When someone presses on the front of a moving plate holder, the ball guides behind it shouldn't take the whole load. Design the support that takes it; two are used per machine, 800 a year.

It stands in a 5.00 mm through hole in an aluminium saddle 7.5 mm thick. Taking the saddle's top as zero, the holder's flat underside passes at +2.0 and the fixed deck lies at -8.5. Both are black anodised aluminium. The holder slides over it in one direction, and the saddle slides over the deck in the other, at up to 150 mm/s. In normal running nothing may touch. Under a press, up to 50 N must pass from holder to deck through one support. Saline splashes occur. It must stay in place without a separate fastener.

A single pin through the saddle can meet both surfaces. It ends at +1.8 and -8.3, so 0.2 mm stays free at each end until somebody presses.

Acetal slides dry on anodised aluminium without scoring it, and saline doesn't harm it. The foot's flat is 4.26 mm across, so 50 N gives 3.5 MPa, which acetal carries easily.

The shank is 5.06 mm for the 5.00 hole, a 0.06 mm press fit that holds it without screw or glue. A taper of 0.4 mm over the last 0.7 leads it in. The 7 mm head sits on the saddle and fixes the height of both ends at once, so nothing is adjusted. Its 0.8 mm chamfer lets an edge of the holder ride over it.

It is turned from rod: first the stem, then the head.

CAD program (CadQuery, mm):

```python
"""Glide. Stands through the saddle, just clear of deck and holder, and takes a hand's press off the guides; the origin is under its head."""

import cadquery as cq

DECK_Z = 164
DECK_T = 8
DECK_TOP = DECK_Z + DECK_T
SADDLE_Z = 173
SADDLE_T = 7.5
GLIDE_D = 5
GLIDE_HEAD = 7
GLIDE_GAP = 0.2
GLIDE_TIGHT = 0.06
HOLDER_Z = 182.5

GLIDE_ENDS = DECK_TOP + GLIDE_GAP - SADDLE_Z - SADDLE_T, HOLDER_Z - GLIDE_GAP - SADDLE_Z - SADDLE_T

(low, top), r, head = GLIDE_ENDS, (GLIDE_D + GLIDE_TIGHT) / 2, GLIDE_HEAD / 2
glide = (
    cq.Workplane("XZ")
    .polyline([(0, low), (r - 0.4, low), (r, low + 0.7), (r, 0), (head, 0), (head, top - 0.8), (head - 0.8, top), (0, top)])
    .close()
    .revolve(360, (0, 0), (0, 1))
)

result = glide
```
